- A warehouse robot lifts cardboard cases on five level aluminium fingers. This part lies between a finger and the case, and keeps the case from sliding.
- Finger top, measured from the face of its upright: 650 mm long, 12.7 mm wide, with an 8 mm fillet at the upright and a 2 mm radius at the tip.
- The fingers pass through 26 mm slots in a pusher plate.
- Fully lowered, the finger's top lies 8 mm below the roller bed, and the case must then stand on the bed alone.
- Load: 53 N a finger, under a case 230 mm deep.
- The fingers speed up and brake at 3 m/s² along their length. In an emergency stop, which is harder, a case may slip.
- 5 to 40 °C, card dust; worn ones are replaced on site.
- 2,000 a year.

At 3 m/s² the case needs a friction of 3 / 9.81 = 0.31, which bare aluminium under dusty card cannot promise. Natural rubber sheet can, and a steel-rule die cuts it at one stroke from a cheap tool. It is glued on, so a worn strip can be peeled off and replaced.

I make it 20 mm wide, more than the finger, so that soft edges and not metal corners meet the card. Even on the 12.7 mm that the finger backs, the pressure is only 53 / (230 × 12.7) = 0.018 MPa. In the pusher's slots the strip leaves 3 mm a side. At 3 mm thick its top still sinks 5 mm below the bed.

The strip is 638 mm long. It starts 10 mm from the upright, clear of the fillet, and ends 2 mm short of the tip, where the radius begins. The corners are rounded 4 mm because a square one peels first.

The model, in FreeCAD:

```python
"""Finger pad. x = 0 is the back of the finger's upright, 22 mm behind the face that the brief measures from; the finger points to -x, and its top is z = 0."""

import FreeCAD as App
import Part
from FreeCAD import Vector

FINGER_LENGTH = 650
FINGER_BACK = 22
PAD_W = 20
PAD_T = 3
PAD_CORNER = 4

length = FINGER_LENGTH - 12
centre_x = -FINGER_BACK - FINGER_LENGTH / 2 - 4

part = Part.makeBox(length, PAD_W, PAD_T, Vector(centre_x - length / 2, -PAD_W / 2, 0))
corners = [e for e in part.Edges if e.BoundBox.ZLength > PAD_T / 2]
part = part.makeFillet(PAD_CORNER, corners)

result = part
Part.show(result)
```
